A 2.1 kg traction battery hangs under the deck of an indoor robot and has to come out from below with a screwdriver-type tool. Ten trays a year.

- Battery: 218 x 81 x 76 mm with edges of 4 mm radius. Its plug is in the long front face, 44 mm above the bottom and 14 mm left of centre, and must stay reachable.
- Deck: flat underside with M4 threads on 246 x 46 mm, centred over the battery. The deck is 270 mm wide.
- A 10 mm foam pad on the deck should be squeezed to about 7 mm, so that the battery can't rattle.
- Another box starts 46 mm ahead of the battery's centre.
- Allow for jolts of three times the battery's weight.

The battery needs a floor, two hangers and something to stop it sliding out. One blank of 2 mm 5052-H32 gives all of that with six bends.

Inside, the tray is 220 mm wide, 1 mm more than the battery on each side. The end walls rise to flanges that take the four M4 screws from below. The tray is 85 mm high: 2 mm of floor, 76 mm of battery, and 7 mm left for the pad.

Along the front and back there are only lips, 18 mm high. They keep the battery in, with 1.5 mm of play each way, and end well below the plug. The front lip's outer face is 44 mm from the centre, so it clears the next box by 2 mm.

With a jolt the battery weighs 62 N. Spread over the 220 mm floor, that gives 1.7 N m, or 32 MPa in a 79 mm wide strip even without the lips' help, which leaves room for the foam's push. The tray is powder coated.

CAD program (build123d, mm):

```python
"""Battery tray."""

from build123d import *

SIDES = (-1, 1)  # right, left
CLEAR = {3: 3.4, 4: 4.5, 5: 5.5, 6: 6.6, 8: 9}  # clearance holes by thread
SHEET_T = 2
TRAY_W = 224
TRAY_L = 88
TRAY_H = 85
TRAY_FLANGE = 21
TRAY_LIP = 18
TRAY_SCREWS = (246, 46)


def folded(outside, t, r):
    """Section of a bent sheet of thickness t and inner radius r that lies left of the line `outside`."""
    line = [Vector(p) for p in outside]
    normals = [(b - a).normalized().rotate(Axis.Z, 90) for a, b in zip(line, line[1:])]
    mitres = [normals[0], *((m + n) / (1 + m.dot(n)) for m, n in zip(normals, normals[1:])), normals[-1]]
    other = [p + m * t for p, m in zip(line, mitres)]
    with BuildSketch() as section:
        with BuildLine():
            Polyline(*line, *other[::-1], close=True)
        make_face()
        for k in range(1, len(line) - 1):
            left = normals[k - 1].cross(normals[k]).Z > 0
            for corner, radius in ((line[k], r + t * left), (other[k], r + t * (not left))):
                fillet(section.vertices().sort_by_distance(corner)[0], radius)
    return section.sketch


def grid(size, at=(0, 0)):
    """The four corners of a hole pattern."""
    return [(at[0] + i * size[0] / 2, at[1] + j * size[1] / 2) for i in SIDES for j in SIDES]


TRAY_LINE = [(-TRAY_W / 2 - TRAY_FLANGE, TRAY_H - SHEET_T), (-TRAY_W / 2, TRAY_H - SHEET_T), (-TRAY_W / 2, 0)]
TRAY_LINE += [(-x, z) for x, z in TRAY_LINE[::-1]]
TRAY_LIP_LINE = [(-TRAY_L / 2, TRAY_LIP), (-TRAY_L / 2, 0), (TRAY_L / 2, 0), (TRAY_L / 2, TRAY_LIP)]
CORNER_GAP = 0.5  # between a wall's edge and the bend of its neighbour


def wall_width(outside, t):
    """Of a wall between two bends of inner radius t."""
    return outside - 4 * t - 2 * CORNER_GAP


def pan(x_line, y_line, t, size):
    """A floor with walls folded up on four sides, and relieved corners."""
    with BuildPart() as part:
        extrude(Plane.XZ * folded(x_line, t, t), amount=wall_width(size[1], t) / 2, both=True)
        extrude(Plane.YZ * folded(y_line, t, t), amount=wall_width(size[0], t) / 2, both=True)
    return part.part


with BuildPart() as tray:
    add(pan(TRAY_LINE, TRAY_LIP_LINE, SHEET_T, (TRAY_W, TRAY_L)))
    with Locations(*grid(TRAY_SCREWS)):
        Hole(CLEAR[4] / 2)

result = tray.part
```
